- Fixed inside the door of a turning mesh basket, it carries food up the rising side until the food rolls back.
- Datum: the basket's axis, at mid-length.
- The door's mesh curves round the axis. Its inner wires are hoops at 77.2 radius, 12.1 apart.
- The basket's end plates are 344 apart inside, and this part swings out between them with the door.
- Load: up to 1.5 kg of food, 15 N.
- With the door open, the cook's hands reach past it to fill and empty the basket.
- About 350 °C, fat and salt; washed often, in contact with food.
- One per grill, 300 a year.

A laser-cut strip of 1.5 mm stainless 304, folded once, gives a foot to weld and a blade to lift. The blade stands 30 mm in from the hoops, which catches a layer of pieces and leaves the middle of the drum open for them to roll.

The foot has a 10 mm flat. On hoops of 77.2 mm radius its two edges touch and its middle stands only 0.16 mm off, so it welds to each hoop without being curved.

Food on the blade hardly loads it: 15 N at 15 mm, over a 341 mm length of 1.5 mm sheet, bends it with about 2 MPa.

The length of 341 mm leaves 1.5 mm to each end plate as the door swings. The blade's two free corners are rounded to 10 mm, because hands meet them when the door is open. Hands pass the blade's long edge too, and the laser leaves it sharp enough to cut them. So all cut edges are deburred by hand and broken by about 0.3 mm before the part is welded in, while every edge can still be reached. The program notes this break but doesn't draw it.

CAD program (CadQuery, mm):

```python
"""Door lifter.

The origin is the middle of the foot's outer face, at mid-length and 77 mm from the basket's axis.
Z points to the axis, Y runs along it.
Finish: all cut edges deburred and broken by about 0.3 mm, not drawn.
"""

import cadquery as cq

SHEET = 1.5
DRUM_L = 348
END_T = 2
INSIDE_L = DRUM_L - 2 * END_T
DOOR_LIFTER_L = INSIDE_L - 3
LIFTER_H = 30
LIFTER_FOOT = 10

length = DOOR_LIFTER_L
corner = 10

blade = -LIFTER_FOOT / 2 - 1.5 * SHEET
bend_x = blade + 1.5 * SHEET  # centre of the bend
bend_z = 2 * SHEET

result = (
    cq.Workplane("XZ")
    .moveTo(LIFTER_FOOT / 2, 0)
    .lineTo(bend_x, 0)
    .tangentArcPoint((blade - SHEET / 2, bend_z), relative=False)
    .lineTo(blade - SHEET / 2, LIFTER_H)
    .lineTo(blade + SHEET / 2, LIFTER_H)
    .lineTo(blade + SHEET / 2, bend_z)
    .tangentArcPoint((bend_x, SHEET), relative=False)
    .lineTo(LIFTER_FOOT / 2, SHEET)
    .close()
    .extrude(length / 2, both=True)
    .edges("|X")
    .edges(">Z")
    .fillet(corner)
)
```
